A screw actuator lifts a patient in a walking trainer. This piece holds its lower end on the column's steel foot, to which it is welded.

Taking the actuator's pin as datum, with z up and the pin along y:

- The pin is 10 mm thick.
- The actuator's eye is 28 mm wide along y and has a slot 6.2 mm wide in its middle. The slot is open below and closes 12 mm above the pin.
- The foot's top face is at z = -24. Between two windows it offers solid plate only from x = -23 to 23.
- The actuator pushes straight down with up to 3,000 N and never pulls.

It works indoors and is painted together with the column. One goes into each machine, so 60 are needed a year.

The slot asks for a single flat tongue, so I cut it by laser from 6 mm S235 plate, which welds well to the foot. That leaves 0.2 mm of play in the slot, but only if the plate is true to size and bare: hot-rolled plate may be 0.25 mm too thick, and paint adds up to 0.1 mm on each face. So the sheet is measured before cutting and may be 6.1 mm thick at most, and the tongue above its weld and the pin hole are masked when the column is painted. The pin presses with 3,000 / (10 x 6) = 50 MPa, which mild steel bears easily.

The push goes straight down into the foot, so the tongue needs no ribs. It is 44 mm wide, nearly all that the solid plate between the windows offers, and this gives the longest weld. The lower edge is cut straight at 24 mm below the pin and stands flat on the foot.

Above the pin the plate ends at 11 mm, 1 mm short of the slot's end, so the load goes through the pin and not through the tip. The upper corners are rounded by 10 mm. The pin hole is drilled to 10.2 mm instead of laser-cut, for a true bearing surface.

The model, in FreeCAD:

```python
"""Actuator lug, drawn flat about the pin's axis: here the pin lies along z, and y points up."""

import FreeCAD as App
import Part
from FreeCAD import Vector

ACTUATOR_PIN = 10.2
LUG_W, LUG_T, LUG_PIN = 44, 6, 24

lug = Part.makeBox(LUG_W, LUG_PIN + 11, LUG_T, Vector(-LUG_W / 2, -LUG_PIN, -LUG_T / 2))

# the two upright edges at the top corners
corners = [
    e for e in lug.Edges
    if abs(e.CenterOfMass.y - 11) < 0.01 and abs(abs(e.CenterOfMass.x) - LUG_W / 2) < 0.01
]
lug = lug.makeFillet(10, corners)

lug = lug.cut(Part.makeCylinder(ACTUATOR_PIN / 2, LUG_T + 2, Vector(0, 0, -LUG_T / 2 - 1)))

result = lug
Part.show(result)
```
